Inside each hull of a small boat a gearmotor, 28 mm across, 72 mm long and 0.18 kg, drives the propeller shaft through a flexible coupling. Design what holds it. The motor's front face carries a 12 mm pilot, 2 mm high, and two M3 threads 22 mm apart, level with the axis to each side. The bed lies 25 mm below the axis and parallel to it, with four M3 inserts 21 mm to each side, 11 and 29 mm behind that face. Bed and shaft line may disagree by half a millimetre in height and sideways. The motor turns with up to 0.18 N m, and a hard landing shakes it with 10 g. The room is damp but closed. Twenty a year, two to a boat.

A plate for the motor's face and a foot on the bed make an angle, so one laser-cut blank of 2 mm 5052 with one square bend does it. The foot runs back under the motor, which keeps the coupling's side free.

To take up half a millimetre of error, the motor's holes are slots 1.5 mm long between centres, upright in the plate, and the foot's are the same, lying crosswise. The pilot must not fight that, so its hole is 14 mm. With the foot's screws 21 mm out, past the motor's 14 mm radius, a driver reaches them from straight above.

At 10 g the motor's 18 N acts some 36 mm behind the plate: 0.64 N m. The plate is 54 mm wide, but the bore and slots leave 33 mm at the axis, or 22 mm³. That is 29 MPa, well inside what the sheet bears.

CAD program (build123d, mm):

```python
"""Motor mount. The motor's face lies on z = 0, its axis on z, and up is +x; the foot runs back under the motor, toward -z."""

from build123d import *

PORT, STARBOARD = -1, 1
SIDES = (PORT, STARBOARD)
M3_CLEAR = 3.4
MOTOR_PILOT = 12
MOTOR_HOLES = 22
MOUNT_T, MOUNT_R, MOUNT_W, MOUNT_DROP, MOUNT_TOP, MOUNT_FOOT = 2, 2, 54, 25, 15, 38
MOUNT_SLOT, MOUNT_BORE, MOUNT_TIP_R = 1.5, MOTOR_PILOT + 2, 5  # slots let the motor be set in line with its shaft
MOUNT_HOLES = [(y, -u) for y in (-21, 21) for u in (11, 29)]


def bent_angle(first, second, thickness, radius):
    """The section of an angle whose legs run along +x and +y from its outer corner."""
    with BuildSketch() as section:
        Polygon((0, 0), (first, 0), (first, thickness), (thickness, thickness), (thickness, second), (0, second), align=None)
        fillet(section.vertices().sort_by_distance((thickness, thickness))[0], radius)
        fillet(section.vertices().sort_by_distance((0, 0))[0], radius + thickness)
    return section.sketch


with BuildPart() as mount:
    section = bent_angle(MOUNT_DROP + MOUNT_TOP, MOUNT_FOOT, MOUNT_T, MOUNT_R)
    extrude(Plane((-MOUNT_DROP, 0, MOUNT_T), x_dir=(1, 0, 0), z_dir=(0, 1, 0)) * section, MOUNT_W / 2, both=True)
    tips = mount.edges().filter_by(GeomType.LINE).filter_by(lambda e: abs(e.length - MOUNT_T) < 0.01)
    fillet(tips, MOUNT_TIP_R)
    Hole(MOUNT_BORE / 2, 2 * MOUNT_T)
    for plane, places in ((Plane.XY, [(0, side * MOTOR_HOLES / 2) for side in SIDES]), (Plane.YZ.offset(-MOUNT_DROP), MOUNT_HOLES)):
        with BuildSketch(plane):
            with Locations(places):
                SlotCenterToCenter(MOUNT_SLOT, M3_CLEAR)
        extrude(amount=MOUNT_T, mode=Mode.SUBTRACT)

result = mount.part
```
